- Purpose: the wearing surface between a smooth stainless ball, 16 across with a flat of 5 at the pole that faces the liner's floor, and the aluminium cup of a picking robot's rod.
- Motion: quick swings of up to 43° to each side, all day, without grease, because food passes below.
- Load: springs seat the cup with 255 to 350 N; the rod adds about 1,000 N along its own line, square to the cup's axis, at the drives' peak.
- Seat in the cup: bore 20, floor 10 behind the ball's centre, rear corner rounded 5, mouth 1.5 past the centre. A 2.5 mm hole in the floor serves to push the liner out.
- The ball must lift straight out once the springs are off.
- The liner must stay in the cup when the ball leaves it.
- 2,400 a year, plus spares.

Running dry against smooth steel suggests acetal, which turns cleanly on the bar: bored, knurled outside, rounded at the back and parted off.

The outside is 20.09 over the knurl, so the liner presses into its 20 mm bore and holds by itself. Pressing closes the inside a little, so the hollow starts at 16.14 for the 16 mm ball. The walls are about 2 mm.

The hollow is half a sphere that runs on straight for 1.5 past the centre. The ball can lift out, yet under the rod's sideways load it has no edge to climb. A relief 7 across at the bottom keeps the ball off the pole, so that it bears on a ring around it. That ring has 163 mm² of projected area, and 350 N of spring force makes 2.1 MPa on it. The rod's 1,000 N weighs more: it presses on the side, over about 120 mm², with 8 MPa on average and, because the ball has play, about 40 at the middle of the contact. Acetal yields at about 65, so it stands these short peaks. The rear corner is rounded 5.5, clear of the cup's 5.

The relief goes down to 8.6 behind the hollow's centre, which leaves a floor of 1.4. At 8.07 it would be no deeper than the hollow itself: once the rod swings past 18° and the ball's flat has left the middle, the ball would touch there about as soon as on the ring. Seated on the ring, the ball reaches down to 8.08 at most, so it stays 0.5 clear of the relief's floor.

The part in build123d (millimetres):

```python
"""Cup liner. Knurled outside."""

from build123d import *

BALL_D = 16
LINER_D = 20
LINER_H = 10
LINER_R = 5
LINER_GRIP = 0.09
CUP_LIP = 1.5  # cup and liner run on straight past the ball's centre, so that the ball has no edge to climb
BALL_PLAY, LINER_RELIEF_D, LINER_RELIEF = 0.14, 7, 8.6  # pressing in takes up two thirds of the play; the ball bears round the relief, which goes deeper than the hollow
UP = (Align.CENTER, Align.CENTER, Align.MIN)
CUT = Mode.SUBTRACT


def drum(d, z0, z1, mode=Mode.ADD):
    with Locations((0, 0, z0)):
        Cylinder(d / 2, z1 - z0, align=UP, mode=mode)


def liner_blank(d, corner):
    with BuildPart() as blank:
        drum(d, -LINER_H, CUP_LIP)
        fillet(blank.edges().sort_by(Axis.Z)[0], corner)
    return blank.part


with BuildPart() as liner:
    add(liner_blank(LINER_D + LINER_GRIP, LINER_R + 0.5))
    Sphere((BALL_D + BALL_PLAY) / 2, rotation=(90, 0, 0), mode=CUT)
    drum(BALL_D + BALL_PLAY, 0, CUP_LIP, CUT)
    drum(LINER_RELIEF_D, -LINER_RELIEF, 0, CUT)

result = liner.part
```
